Your part is the side wall of an outrigger, a low box-shaped leg that steadies a plate flipper. Each leg has two, and each machine four legs: 320 a year.

Measure x from the levelling foot's axis back toward the machine, z from the floor. The foot pushes up with 25 kN at x = 0. The machine bears down through a round pad, 250 mm across, centred at x = 740, its underside at z = 121.

The two walls are 112 mm apart at x = 0 and spread to 198 mm at x = 615. Between them lie four plates: a 6 mm top, level at z = 121 from x = 955 to 590, then falling at 3° to x = 150 and steeply from there; a 19 mm doubler right under it, x = 600 to 868; a 6 mm sole at z = 20 to 26, x = 82 to 785; and a 19 mm toe plate at z = 49 to 68, x = 0 to 135. Keep 20 mm off the floor. Wet, gritty concrete.

The foot's push bends the leg most at the pad's edge, x = 615: 25 kN × 0.615 m = 15 kN m. Two walls alone, about 100 mm high, would be overloaded there. Joined to top and sole they become the webs of a box, and the stress falls to roughly 110 MPa.

Each wall is 9.5 mm S355, laser-cut flat and welded to all four plates. Its lower edge runs at z = 20, level with the sole. The upper edge follows the top plate: z = 121 under the pad, falling to 98 at x = 150.

Over most of the toe the wall drops to between 84 and 76 mm. That is 8 to 16 mm above the toe plate, enough edge for a fillet weld. Behind x = 800 the lower edge rises to 78 mm at the end. Corners are rounded by 5 mm.

The part in CadQuery (millimetres):

```python
"""Outrigger side, drawn flat.

x is 0 at the foot's axis and runs outward, so the brief's x is negative here; y is the height from the floor, and z the thickness.
"""

import math
import cadquery as cq

T10 = 9.53
T19 = 19.05
FRAME_LOW = 140
LEG_LOW, LEG_TOP, LEG_ROOT, LEG_KNEE, LEG_HEEL = 20, FRAME_LOW - T19, -955, -590, -800
LEG_FALL = 3
LEG_RAMP = -150
RAMP_Z = LEG_TOP - (LEG_RAMP - LEG_KNEE) * math.tan(math.radians(LEG_FALL))


def outline(points, radius=0):
    """A closed outline, with all its corners rounded if a radius is given."""
    shape = cq.Sketch().polygon([*points, points[0]])
    if radius:
        shape = shape.vertices().fillet(radius).reset()
    return shape


side = (
    cq.Workplane("XY")
    .placeSketch(outline([(LEG_ROOT, LEG_TOP), (LEG_ROOT, 78), (LEG_HEEL, LEG_LOW), (4, LEG_LOW), (4, 62), (-10, 76), (LEG_RAMP + 18, 84), (LEG_RAMP, RAMP_Z), (LEG_KNEE, LEG_TOP)], 5))
    .extrude(T10)
)

result = side
```
